This panel closes the open busbar window, 700 x 271, at the right end of a row of 12 kV cubicles. The cubicle is 845 deep and 1600 high. Foam tape and 3 mm spacers lie between wall and panel; the tape rings the window from y 70 to 816 and z 1270 to 1574 (y from the body front, z from the floor).
M6 threads in the frame: y 62, 285, 560, 783 at z 1586; y 45, 800 at z 380, 1420, 1567; and 45/24, 422.5/15, 800/24.
Plain 9 mm holes: y 110, 800 at z 200, 700, 1150; y 110, 282.5, 455, 627.5, 800 at z 1285; y 175, 422.5, 670 at z 1585; and 102/1536, 800/1470.
An internal arc presses with 0.15 bar before the rear flaps open. Beside the wall, 55 mm is free. Indoors, condensation. 800 a year.

The arc decides how this panel is held. Inside the tape's ring 0.15 bar acts on about 746 x 304, which is 0.015 x 226,800 = 3.4 kN outward. The thirteen threads alone leave the window's lower edge unheld, so I use the sixteen plain holes too. They have no thread for a screw, so the panel gets 6 mm holes for pressed-in M6 studs, with nuts inside the cubicle. Ten of them stand round the window and would see 340 N each on average.

The panel is 2 mm steel DC01, laser cut, bent and painted, since it is the visible side of the row. It covers the full 1600 height and 840 of the depth.

Only 3 mm lies between panel and wall, so the two upright edges turn outward. They stiffen the long edges and reach 20 mm from the wall at most, well inside the 55 allowed.

The model, in CadQuery:

```python
"""Right end panel."""

import cadquery as cq


def grid(us, vs):
    return [(u, v) for u in us for v in vs]


WIDTH, DEPTH, HEIGHT = 500, 845, 1600
SHEET = 2
BEND_R = 2
SIDE = WIDTH / 2
COUPLING_HOLES = grid((110, 800), (200, 700, 1150)) + [(102, 1536), (800, 1470)]  # for M8 bolts to the next cubicle
PANEL_GAP, PANEL_Y, PANEL_EDGES = 3, 5, (17, 13)
PANEL_SCREWS_LOW = [(45, 24), (422.5, 15), (800, 24)]
PANEL_SCREWS = grid((62, 285, 560, 783), (1586,)) + grid((45, 800), (380, 1420, 1567))
WINDOW_BOLTS = grid((110, 282.5, 455, 627.5, 800), (1285,)) + grid((175, 422.5, 670), (1585,))  # round the bus window
PANEL_STUDS = COUPLING_HOLES + WINDOW_BOLTS
PANEL_STUD = (6, 18)


def make_right_end_panel():
    x = SIDE + PANEL_GAP
    panel = (
        cq.Workplane("XY")
        .polyline([
            (x + PANEL_EDGES[1], DEPTH),
            (x, DEPTH),
            (x, PANEL_Y),
            (x + PANEL_EDGES[0], PANEL_Y),
            (x + PANEL_EDGES[0], PANEL_Y + SHEET),
            (x + SHEET, PANEL_Y + SHEET),
            (x + SHEET, DEPTH - SHEET),
            (x + PANEL_EDGES[1], DEPTH - SHEET),
        ])
        .close()
        .extrude(HEIGHT)
        .edges("|Z").filter(lambda e: abs(e.Center().x - x - SHEET) < 0.01).fillet(BEND_R)
        .edges("|Z").filter(lambda e: abs(e.Center().x - x) < 0.01).fillet(BEND_R + SHEET)
    )
    side = cq.Workplane("YZ", origin=(x, 0, 0))
    screws = side.pushPoints(PANEL_SCREWS + PANEL_SCREWS_LOW).circle(6.6 / 2).extrude(SHEET)
    studs = side.pushPoints(PANEL_STUDS).circle(PANEL_STUD[0] / 2).extrude(SHEET)
    return panel.cut(screws).cut(studs)


result = make_right_end_panel()
```
